This part joins the two aluminium housing shells of a vacuum gauge to the sleeve that grips the sensor, and it must earth the shells. From the sleeve's axis: the sleeve's end face is 43 mm across, with a 30.5 mm collar standing up from it. M2.5 screws go into that face at 18.5 mm radius, four at 30 degrees either side of the x axis, and two on the axis that also hold a socket above.

The shells sit on the part's upper face and take 2.9 mm tapping screws from below at x = ±27.5, y = ±12, with room of 4 mm radius round each. Their inside walls are at x = ±32, with ribs in to ±29.3 within 3.2 mm of the x axis. The worst load is a person leaning on the housing: 150 N along y, 86 mm above that upper face. Make 2,000 a year.

The lean makes 150 N x 86 mm = 12.9 Nm. Over screws 24 mm apart that is 540 N per pair, 270 N each, and those screws sit about 8.5 mm outside the sleeve's edge. So this is a plate in bending.

I laser-cut it flat from 4 mm 6061-T6. The peak in the ears is an estimated 154 MPa against 165 allowed, at 0.6 of yield. At 3 mm it would rise by 16/9 and fail. It stays bare, because an anodised face would insulate; the screws then carry the earth to the shells.

A 30.8 mm hole clears the collar by 0.15 mm all round. The middle is 57.6 mm wide and passes the shells' ribs with 0.5 mm. Ears 7.2 mm wide end 3.6 mm beyond the shell screws, which leaves 0.4 mm of the room there. Inner corners have 3 mm radii to spread the load. Holes are 2.9 mm for the M2.5 screws and 3.4 mm for the shell screws.

The part in CadQuery (millimetres):

```python
"""Chassis. Carries the shells on the sleeve, and earths them through its screws."""

from math import cos, radians, sin
import cadquery as cq

WIDTH = 67
PORT_X = 27.5
PORT_Y = 12
EDGE_W = 4.2
SCREW_HOLE_D = 3.4
SLEEVE_D = 43
SLEEVE_SCREW_R = 18.5
SLEEVE_SCREW_ANGLE = 30
COLLAR_D = 30.5
CHASSIS_T = 4
CHASSIS_HOLE = 2.9
EAR_W = 7.2
EAR_R = 3
SIDES = (-1, 1)
PORTS = [(i * PORT_X, j * PORT_Y) for i in SIDES for j in SIDES]


def on_circle(radius, count, start=0):
    return [(radius * cos(a), radius * sin(a)) for a in (radians(start + 360 * k / count) for k in range(count))]


SLEEVE_SCREWS, SOCKET_SCREWS = [at for s in SIDES for at in on_circle(SLEEVE_SCREW_R, 2, s * SLEEVE_SCREW_ANGLE)], on_circle(SLEEVE_SCREW_R, 2)

plate = cq.Workplane("XY").rect(WIDTH - 2 * EDGE_W - 1, 2 * PORT_Y).extrude(CHASSIS_T)
ears = (
    cq.Workplane("XY")
    .pushPoints([(0, s * PORT_Y) for s in SIDES])
    .slot2D(2 * PORT_X + EAR_W, EAR_W)
    .extrude(CHASSIS_T)
)

chassis = (
    cq.Workplane("XY")
    .circle(SLEEVE_D / 2)
    .extrude(CHASSIS_T)
    .union(plate)
    .union(ears)
    .edges("|Z")
    .filter(lambda e: abs(abs(e.Center().x) - PORT_X) > 0.1)
    .fillet(EAR_R)
    .faces(">Z")
    .workplane(origin=(0, 0, 0))
    .hole(COLLAR_D + 0.3)
    .pushPoints(PORTS)
    .hole(SCREW_HOLE_D)
    .pushPoints(SLEEVE_SCREWS + SOCKET_SCREWS)
    .hole(CHASSIS_HOLE)
)

result = chassis
```
